- Drives a shaker's crank from a small brushless motor through a round belt.
- Datum: motor's mounting face, heights along the shaft, in mm.
- Shaft: 5 diameter, ending at 24, with a flat 2 from the axis between 12 and 24.
- A fixed table surrounds the shaft up to height 10. Moving parts pass above height 35.
- Belt: polyurethane, 3 round, its middle at height 15. The driven pulley has a pitch diameter of 75; the shafts are 69.7 apart.
- Motor: 4,000 rpm at most, 15 W. The crank must reach 1,600 rpm with some reserve.
- The pulley must come off with a hex key from the side.
- Dry, inside a case.
- 2,000 a year.

The speeds settle the diameter. With a pitch of 35 mm, 4,000 rpm gives 1,867 at the crank, and 1,600 needs 3,429. The torque is small: 15 W at 4,000 rpm is 0.036 N m, or 2 N at the belt. Aluminium turned from bar is enough.

The groove is a V with flanks at 20° to its middle plane. Its floor lies 2 mm below the belt's middle, so the 3 mm belt wedges on the flanks and never bottoms.

The pulley is 13 mm thick, with the groove low and an M4 set screw above it, at the height of the shaft's flat. The thread runs from the bore to a radius of 11 mm. Beyond that a 4.5 mm hole lets the screw and key through the rim. It starts 1.5 mm above the table. The key loosens the pulley from the side, but it can't come off under the moving parts: it must rise 12.5 mm to clear the shaft's end, and they leave 10.5 mm. So the pulley as drawn misses this need, and the moving parts have to be taken off first. To mend it, the shaft must end at 22, and the pulley must lose 0.5 mm from its top, which makes it 12.5 mm thick. It then has to rise 10.5 mm and has 11 mm. The set screw, at height 20.5 with a 2.5 mm point, still bears wholly on the flat.

CAD program (build123d, mm):

```python
"""Motor pulley; z = 0 is its underside, 11.5 mm above the motor's mounting face."""

from math import radians, sin, tan
from build123d import *

MOTOR_SHAFT = 5
BELT_D = 3
SMALL_PITCH = 35
PULLEY_T = 13
GROOVE_Z = 3.5
SET_SCREW_Z = 9
GROOVE_FLANK, GROOVE_FLOOR = 20, 2
SMALL_HUB = 11
EDGE_BREAK = 0.4
UP = (Align.CENTER, Align.CENTER, Align.MIN)


def slope(angle):
    return tan(radians(angle))


def groove_half(r):
    """Half the width of the V groove, r outside the belt's middle."""
    return (BELT_D / 2 / sin(radians(GROOVE_FLANK)) + r) * slope(GROOVE_FLANK)


pitch = SMALL_PITCH
bore = MOTOR_SHAFT
hub = SMALL_HUB

with BuildPart() as part:
    Cylinder(pitch / 2 + BELT_D / 2, PULLEY_T, align=UP)
    chamfer(part.edges().filter_by(GeomType.CIRCLE), EDGE_BREAK)
    Hole(bore / 2)
    with BuildSketch(Plane.XZ):
        Polygon(*[(pitch / 2 + r, GROOVE_Z + s * groove_half(r)) for r, s in ((-GROOVE_FLOOR, -1), (BELT_D, -1), (BELT_D, 1), (-GROOVE_FLOOR, 1))], align=None)
    revolve(mode=Mode.SUBTRACT)
    with Locations(Location((0, 0, SET_SCREW_Z), (0, 90, 0))):
        Cylinder(2, hub, align=UP, mode=Mode.SUBTRACT)
        with Locations((0, 0, hub)):
            Cylinder(2.25, pitch, align=UP, mode=Mode.SUBTRACT)

result = part.part
```
